This is the upper face of a pallet fork's tip. The fork is a steel channel 184 mm wide with a 6 mm top. From the channel's end the tip runs on for 175 mm, falling by 2.5 degrees so that it slips under the pallet's boards. A 4 mm side band stands under the face's edge all round, and a range sensor looks forward through the band's middle, so the front needs a flat at least 40 wide.

The pallet's blocks stand 133 mm inboard and 142 outboard of the fork's middle. The tip should still wedge its way in when the truck is 70 mm off to either side. The pallet's weight rests on the channel, not here, but someone will step on it: allow 1 kN.

Cables pass below, about 50 mm from the channel's end, and must be reachable from above; a snap-in plug for a 40 mm hole closes the opening. 600 a year, two a truck.

A flat plate is enough, since the slope comes from how it is welded on. It is S235, laser cut and then tumbled, because hands and pallets meet its edges. At 6 mm it continues the channel's top.

In plan it starts at the channel's 184 mm and stays straight for 22. Then it tapers to 104 mm at the tip, about 15 degrees a side. With the truck 70 mm off, the nearer block stands 63 mm from the fork's middle. That is on the sloping flank, so the tip is guided and does not ram it.

The corners have 36 mm radii, which the side band can follow, and about 48 mm of flat remains for the sensor.

The 40 mm cable hole is 50 mm from the channel. A foot's 1 kN there, on a strip 100 wide less the hole and 161 between the bands, gives about 110 MPa.

CAD program (CadQuery, mm):

```python
"""Nose top."""

import cadquery as cq

FORK_L = 1200
FORK_W = 184
FORK_T = 6
NOSE_X = 1025
NOSE_L = FORK_L - NOSE_X
NOSE_STRAIGHT = 22
NOSE_TIP = 52
NOSE_R = 36
PLUG_X, PLUG_D = 50, 40


def nose_plan(start=0):
    half = [(start, FORK_W / 2), (NOSE_STRAIGHT, FORK_W / 2), (NOSE_L, NOSE_TIP)]
    return half + [(x, -y) for x, y in half[::-1]]


top = (
    cq.Workplane("XY")
    .polyline(nose_plan())
    .close()
    .extrude(FORK_T)
    .edges("|Z and (not <X)")
    .fillet(NOSE_R)
    .faces(">Z")
    .workplane(origin=(PLUG_X, 0, FORK_T))
    .hole(PLUG_D)
)

result = top
```
